A motor's holding brake squeezes a lined disc between two plates. This part carries the linings and passes their torque to the shaft. The front lining's outer face is the datum.
- Two bonded lining rings, 25 × 20 × 0.8 mm, one on each side; 3.0 mm over both.
- Holding torque is 0.52 N m.
- The shaft's hub is a hexagon, 10.96 mm across flats, from 4.5 mm in front to 2.5 mm behind the datum. Its last 1.8 mm is a nose, coned from 12.4 down to 8.8 mm. The part must slide on it by 0.2 mm, with no more than half a degree of play each way.
- The front plate lies against the front lining. It is 2.8 mm thick and has a 16.5 mm bore.
- The hub enters from the front, out of sight.
- 4,000 a year.

Between the linings only 1.4 mm of thickness is left, which is a short hold on a hexagon that must slide without tilting. So I add a boss, 15.5 mm across, that reaches 4 mm forward through the front plate's bore with 0.5 mm to spare all round. The hole becomes 6.6 mm long, with the hexagon's full flats over 5.6 mm. The hub's nose takes up the rear of them, so full flats meet full flats over 3.7 mm, from 3.0 mm in front of the datum to 0.7 mm behind it.

It is turned from free-cutting steel and broached to 11.00 mm across flats. Against the hub that is 0.04 mm of play, or 0.4° each way.

On both sides a raised centre, 19.9 mm across and 0.4 mm high, centres the lining while it is bonded. It stays 0.4 mm below the lining's face, so it can't touch the plates until half the lining has gone.

The boss's mouth is coned out to 13 mm, wider than the hexagon's corners, so that it catches the unseen hub and leads it in.

The model, in OpenSCAD:

```openscad
// Friction disc. The steel carrier of the two linings.

$fn = 96;

LEAD_IN = 0.3;
DISC_D = 25;
DISC_T = 3;  // the disc's thickness is over its two linings, as ground
LINING_BORE = 20;
LINING_T = 0.8;
LINING_PILOT = 0.4;
DISC_BOSS_D = 15.5;
DISC_BOSS_L = 4;
DISC_AF = 11;
DISC_MOUTH_D = 13;
eps = 0.01;

DISC_FRONT = [  // from the boss's end to the rim; z = 0 is the front lining's face
    [DISC_BOSS_D / 2 - LEAD_IN, -DISC_BOSS_L],
    [DISC_BOSS_D / 2, LEAD_IN - DISC_BOSS_L],
    [DISC_BOSS_D / 2, LINING_T - LINING_PILOT],
    [LINING_BORE / 2 - 0.05, LINING_T - LINING_PILOT],
    [LINING_BORE / 2 - 0.05, LINING_T],
    [DISC_D / 2, LINING_T]
];
DISC_BACK = [  // from the rim to the back pilot's face
    for (i = [5:-1:3]) [DISC_FRONT[i][0], DISC_T - DISC_FRONT[i][1]]
];

module disc() {
    difference() {
        rotate_extrude()
            polygon(concat(
                [[0, -DISC_BOSS_L]],
                DISC_FRONT,
                DISC_BACK,
                [[0, DISC_BACK[2][1]]]
            ));

        // hexagon, DISC_AF across its flats
        translate([0, 0, -DISC_BOSS_L - eps])
            cylinder(r = DISC_AF / 2 / cos(30), h = DISC_BOSS_L + DISC_T + eps, $fn = 6);

        // 45 degree mouth
        translate([0, 0, -DISC_BOSS_L - eps])
            cylinder(r1 = DISC_MOUTH_D / 2 + eps, r2 = 0, h = DISC_MOUTH_D / 2 + eps);
    }
}

disc();
```
